Tape runs over rollers of 26 mm diameter and must not wander sideways. Each roller has a plain land, 6 mm long, at its end for a flange that the tape's edge runs against. Design that flange. One part has to suit both ends of a roller.

The flange's inner face sets the tape's position, so it must stay where the fitter puts it, yet come off for cleaning. Beside it, with only 0.25 mm to spare, runs a pinch roller that reaches in over the tape, so nothing may stand out from that face.

A fixed guide block stands 24 mm from the roller's axis. Beyond the roller's end, 2 mm away, is a plate.

The tape leans on the flange with a few newtons, at up to 500 mm/s. Some glue gets on its edges. 300 a year.

The tape's edge rubs here and carries glue, so I choose acetal, which is slippery and turns cleanly from bar. At 300 a year no mould is called for.

The ring is 38 mm across and stands 6 mm over the roller, so a lifting edge does not climb it. It leaves 5 mm to the guide block. Its thickness of 6 mm fills the land exactly, and both faces are flat, so it can sit at either end.

The bore is 26.15 mm, a slip fit, with a lead-in on one side. At both ends of the roller that side must face away from the tape: turned inward, it leaves a notch 0.4 mm wide next to the roller, where the tape's edge slips in and glue gathers. An M3 thread goes through the wall at mid-thickness, drilled in a jig. The wall is 5.9 mm, enough plastic thread for a set screw that only resists a few newtons. Chamfers of 0.6 mm take the sharp corner off the rim.

CAD program (CadQuery, mm):

```python
"""Guide ring. Stays at the end of its roller, locked by a set screw."""

import cadquery as cq

LEAD_IN = 0.4
ROLLER_D = 26
RING_D = 38
RING_T = 6

ring = cq.Workplane("XY").circle(RING_D / 2).extrude(RING_T).edges("%CIRCLE").chamfer(0.6)

# A reamed or bored hole with a lead-in.
ring = ring.faces(">Z").workplane(origin=(0, 0, RING_T)).hole(ROLLER_D + 0.15)
ring = ring.faces(">Z").edges(cq.selectors.RadiusNthSelector(0)).chamfer(LEAD_IN)

# A thread at its major diameter.
screw = cq.Workplane("YZ", origin=(0, 0, RING_T / 2)).circle(3 / 2).extrude(RING_D / 2)

result = ring.cut(screw)
```
